The centre roller of a steady rest looks out through a window in a steel plate. Above and below that window, a strip must turn back the chips that the shaft carries round.

- Plate: 179.6 mm wide, its face 5 mm behind the roller's foremost line. The window ends 33 mm from the roller's axis height, the plate at 105 mm.
- Four M6 threads in the plate lie 83 mm from that height, 21.5 and 64.5 mm either side of the middle. Each steel screw has a button head, 10.5 mm across and 3.3 mm high, and passes through a steel sleeve, 9 mm outside and 5 mm long.
- Shafts of 350 to 800 mm touch the roller. The strip must clear them and must not mark one that brushes it.
- It sits in coolant, takes no steady load and is replaced when worn.
- 20 a year.

A shaft may brush the strip, so it must be softer than steel and indifferent to coolant: acetal. I drill, counterbore, cut out and chamfer it from 5 mm sheet, which needs no tooling.

At 5 mm thick the strip lies level with the roller's foremost line. It runs from 59 to 98 mm off the axis height. At 59 mm the surface of an 800 mm shaft has already fallen back by 400 − √(400² − 59²) = 4.4 mm, and a smaller shaft's by more, so the strip never touches a gripped shaft. It is 180 mm long, the full width of the plate.

Acetal creeps under a screw head. The holes are therefore 9.1 mm, and the steel sleeves, as long as the acetal under the heads is thick, carry the screws' force. A 2 mm chamfer round the front takes off the sharp edge.

On a strip with plain holes, the steel screw heads stand 3.3 mm in front of it. They clear a gripped shaft by over 4 mm, but a shaft that brushes the strip can meet them first and be marked. Each hole therefore has a counterbore from the front, 12 mm wide and 4 mm deep, which puts the heads 0.7 mm below the acetal. The strip must be replaced before that much has worn away.

The counterbore leaves 1 mm of acetal under the heads, so sleeves of 5 mm would hold them out. I ask the steady rest's designer to shorten the sleeves to 1 mm. The M6 × 16 screws then reach 15 mm into the plate, which is 16 mm thick and tapped right through.

CAD program (build123d, mm):

```python
"""Scraper strip.

Its back lies on Z = 0 and Z points to the shaft. X runs away from the roller's axis height, which is at X = -78.5.
"""

from build123d import *

Z = Vector(0, 0, 1)
SIDES = (1, -1)
STAND, HANG = (Align.CENTER, Align.CENTER, Align.MIN), (Align.CENTER, Align.CENTER, Align.MAX)
GAP = 180
PLATE_T = 5
STRIP_W = 39
STRIP_BEVEL = 2


def holes(at, along, d, depth, **more):
    """A row of like holes."""
    return dict(holes=[Vector(p) for p in at], along=along.normalized(), d=d, depth=depth, **more)


def pairs(points, z):
    return [(x, s * y, z) for x, y, *_ in points for s in SIDES]


def mouths(row, down=0):
    return [Plane(p + row["along"] * down, z_dir=-row["along"]).location for p in row["holes"]]


def drill(*rows):
    tools = []
    for row in rows:
        steps = [(row["d"], row["depth"]), (row.get("tap"), row.get("tap_depth")), row.get("counterbore", (None, None))]
        with Locations(*mouths(row, -1)):
            tools += [Cylinder(d / 2, depth + 1, align=HANG, mode=Mode.PRIVATE) for d, depth in steps if d]
        if "countersink" in row:
            with Locations(*mouths(row)):
                tools.append(Cone(0, row["countersink"] / 2, row["countersink"] / 2, align=HANG, mode=Mode.PRIVATE))
    add(tools, mode=Mode.SUBTRACT)


STRIP_HOLES = holes(pairs([(4.5, 21.5), (4.5, 64.5)], PLATE_T), -Z, 9.1, PLATE_T, counterbore=(12, 4))  # for sunk heads, on 1 mm sleeves that take the screws' force

with BuildPart() as strip:
    Box(STRIP_W, GAP, PLATE_T, align=STAND)
    chamfer(strip.edges().group_by(Axis.Z)[-1], STRIP_BEVEL)
    drill(STRIP_HOLES)

result = strip.part
```
